- Joins the air piston of a vacuum valve to its poppet. A bellows keeps this rod in air.
- Datum: the top of the poppet's boss, with the valve shut. The boss has an M6 thread 13 deep.
- The piston's foot is at 68, with the same thread.
- A dry bronze bush, bore 10, guides the rod from 44 to 54. An O-ring of 10 x 2 seals the air just above it, in a room 13.2 across. The rod is pushed through both from the poppet's side.
- Stroke 12, away from the poppet's seat, at each pump-down.
- Loads: 400 N of spring in compression. If the poppet sticks, air at 7.6 bar less the spring pulls with 1,030 N.
- Up to 120 °C, no oil.
- One to a valve, 30 a year.

A stuck poppet sets the strength, and running without oil sets the surface.

I start from bright 316 bar, turn and thread both ends, grind the shank centreless and polish it, so that it runs dry in the bush. The shank is 9.94, which leaves 0.06 in the bore. The O-ring has (13.2 − 9.94) / 2 = 1.63 of room, a squeeze of 18 %.

Shoulder to shoulder it is 68, so poppet and piston both draw up on square faces. Each M6 end is 11 long in a 13 hole and can't bottom. A relief of 4.4 at each shoulder lets the thread run out. That is the weakest section: 1,030 / 15.2 mm² = 68 MPa.

The piston end, which goes through the O-ring first, has a 20 degree lead-in so that it doesn't cut the ring.

The model, in OpenSCAD:

```openscad
// Poppet stem.

$fn = 96;

EDGE = 0.5;
LEAD_IN_ANGLE = 20;
POPPET_TOP = 0;
piston_z = 68;
stem = 10;
stem_thread = 6;
STEM_PLAY = 0.06;

// Threaded ends
length = 11;
relief_d = 4.4;
relief_l = 2;

d = stem - STEM_PLAY;
lead_in = EDGE / tan(LEAD_IN_ANGLE);
chamfer = (stem_thread - relief_d) / 2;
bottom = POPPET_TOP - length;
top = piston_z + length;

rotate_extrude()
    polygon([
        // lower end
        [0, bottom],
        [stem_thread / 2 - chamfer, bottom],
        [stem_thread / 2, bottom + chamfer],
        [stem_thread / 2, POPPET_TOP - relief_l],
        [relief_d / 2, POPPET_TOP - relief_l],
        [relief_d / 2, POPPET_TOP],
        // rod, with the lead-in for the O-ring at the piston's end
        [d / 2, POPPET_TOP],
        [d / 2, piston_z - lead_in],
        [d / 2 - EDGE, piston_z],
        // upper end
        [relief_d / 2, piston_z],
        [relief_d / 2, piston_z + relief_l],
        [stem_thread / 2, piston_z + relief_l],
        [stem_thread / 2, top - chamfer],
        [stem_thread / 2 - chamfer, top],
        [0, top]
    ]);
```
